Six 2.5 inch drives slide into a server from the front, each on one of these trays with a moulded face, and plug into a board behind. The bay is 73.2 mm wide, with narrow shelves for the tray's underside every 18.5 mm that are 1.2 mm thick; the drive is 69.85 mm wide, up to 15 mm thick and 0.2 kg, with M3 threads underneath at 31.9 and 108.5 mm behind the chassis front, ±30.86 mm from the bay's centre line, and its rear end at 122.5 mm must stay free for the plug. The face is riveted 11 mm behind the front, 22 mm left and 18 mm right of centre, and its sprung catch needs the space beyond 30 mm on the right for the first 22 mm; the yearly need is 6,000.

The bay leaves 1.7 mm on each side of the drive, so the walls must be thin. A U of 0.91 mm galvanised steel is 72.6 mm wide outside. It has 0.3 mm of play on each side in the bay and nearly 0.5 mm around the drive. The sides are 16.8 mm high, above a 15 mm drive, and pass under the next shelf with 0.5 mm to spare.

The tray slides on its underside, so all six holes are countersunk from below and no head catches a shelf, provided the drive screws have 120° heads like the rivets. The U ends 122 mm back, 0.5 mm short of the drive, which leaves the drive's connector exposed.

In front the sides stop and the floor continues as a flat tongue for the moulded face. It ends 30 mm right of centre and leaves the catch room to bend inwards. With 6,000 a year, a progressive die makes the tray complete.

The model, in CadQuery:

```python
"""Drive tray. For a 2.5 inch drive: M3 at 14 and 90.6, 61.72 across."""

import cadquery as cq

THIN = 0.91
RIVET_HOLE, SINK_D, SINK_CONE = 3.1, 5.4, 120
DRIVE_BAY = 36.6
FACE_RIVETS = [(-11, y) for y in (-22, 18)]
SIDES = (-1, 1)

TRAY_SINKS = FACE_RIVETS + [(-122.5 + x, s * 30.86) for x in (14, 90.6) for s in SIDES]


def block(x0, x1, y0, y1, z0, z1):
    return cq.Workplane("XY", origin=(x0, y0, z0)).box(x1 - x0, y1 - y0, z1 - z0, centered=False)


# Bent sheet: the inside radius is one thickness
outer = DRIVE_BAY - 0.3
inner = outer - THIN
channel = block(-122, -25, -outer, outer, 0, 16.8).edges("|X and <Z").fillet(2 * THIN)
inside = block(-122, -25, -inner, inner, THIN, 16.8).edges("|X and <Z").fillet(THIN)

tray = channel.cut(inside).union(block(-25, -2, -33, 30, 0, THIN))

# Countersinks from the underside, where the workplane's y runs along -Y
underside = cq.Workplane(cq.Plane(origin=(0, 0, 0), xDir=(1, 0, 0), normal=(0, 0, -1)))
result = (
    tray.copyWorkplane(underside)
    .pushPoints([(x, -y) for x, y in TRAY_SINKS])
    .cskHole(RIVET_HOLE, SINK_D, SINK_CONE)
)
```
